A drone dock stands on a bare aluminium frame on a flat roof. This cross member carries two of the dock's four bolts.

Take the origin at the middle of its top face, with x along it.
- The frame's side members are 6063 box tubes, 25 mm high. Their tops lie at z = 0 and their inner faces at x = ±433 mm.
- M8 bolts pass up through the member at x = ±200 mm. Round each stands an aluminium spacer, 16 mm across, that takes the clamping force.
- Other cross members leave a bay 325 mm wide for this one; 100 mm below the frame is free.

In a 45 m/s gust each bolt presses down with up to 400 N, or pulls up with 100 N. Rain and standing damp are normal. We need 8,000 a year.

The member is a beam between two side tubes, loaded 233 mm in from each end. The moment is 400 N x 233 mm = 93 N m.

I choose 6063-T6 box tube, 75 x 25 mm with 2 mm walls. It welds to the frame without a second metal to corrode against, and at 25 mm high its ends meet the side members over their full height. The 75 mm width gives the dock's feet a broad seat.

The weakest section is through the bolt holes. There about 2,750 mm³ of section modulus is left, so the stress is 34 MPa. Beside a weld this alloy still holds about 65 MPa. Taken as simply supported, the rail sags 2.7 mm in the gust; the welded ends reduce that.

Stock tube needs only a square cut to 866 mm and two 16 mm holes, drilled through both walls so that the spacers can be welded in at top and bottom.

CAD program (build123d, mm):

```python
"""Dock rail. The origin here is the middle of its underside, so the top face, the brief's z = 0, lies at z = 25."""

from build123d import *

STAND_X = 508
RAIL_W = 75
TOP_RAIL_H = 25
TUBE_WALL = 2
TUBE_R = 2.5
BOLT_SQUARE = 400
SLEEVE_D = 16


def at(origin, normal=(0, 0, 1), x_dir=None):
    """A place whose z points along normal: for a fastener, from the work out to its head."""
    return Location(Plane(origin=origin, x_dir=x_dir, z_dir=normal))


BELOW = (Align.CENTER, Align.CENTER, Align.MAX)


def bore(places, d, depth):
    """Holes from each place into the work, to the given depth; one greater than the work's height takes them right through."""
    with Locations(*places):
        Cylinder(d / 2, depth, align=BELOW, mode=Mode.SUBTRACT)


def outline(points, radius=0):
    with BuildSketch() as shape:
        Polygon(*points, align=None)
        if radius:
            fillet(shape.vertices(), radius)
    return shape.sketch


def span(x0, x1, y0, y1, radius=0):
    return outline([(x0, y0), (x1, y0), (x1, y1), (x0, y1)], radius)


def tube(length, w, h, mitre=False, wall=TUBE_WALL):
    """A box section along x, w wide and h high, standing on z = 0. A mitred one has its long side at -y."""
    with BuildPart() as bar:
        with BuildSketch(Plane.YZ):
            with Locations((0, h / 2)):
                RectangleRounded(w, h, TUBE_R)
            add(span(wall - w / 2, w / 2 - wall, wall, h - wall, max(TUBE_R - wall, 0)), mode=Mode.SUBTRACT)
        extrude(amount=length / 2, both=True)
        for side in (-1, 1) if mitre else ():
            split(bisect_by=Plane((side * length / 2, -w / 2, 0), z_dir=(-side, -1, 0)))
    return bar.part


INNER_L = 2 * (STAND_X - RAIL_W)
DOCK_RAIL_HOLES = [at((x, 0, TOP_RAIL_H)) for x in (-BOLT_SQUARE / 2, BOLT_SQUARE / 2)]
length = INNER_L
w = RAIL_W
h = TOP_RAIL_H
holes = DOCK_RAIL_HOLES
d = SLEEVE_D

with BuildPart() as bar:
    add(tube(length, w, h))
    bore(holes, d, RAIL_W)

result = bar.part
```
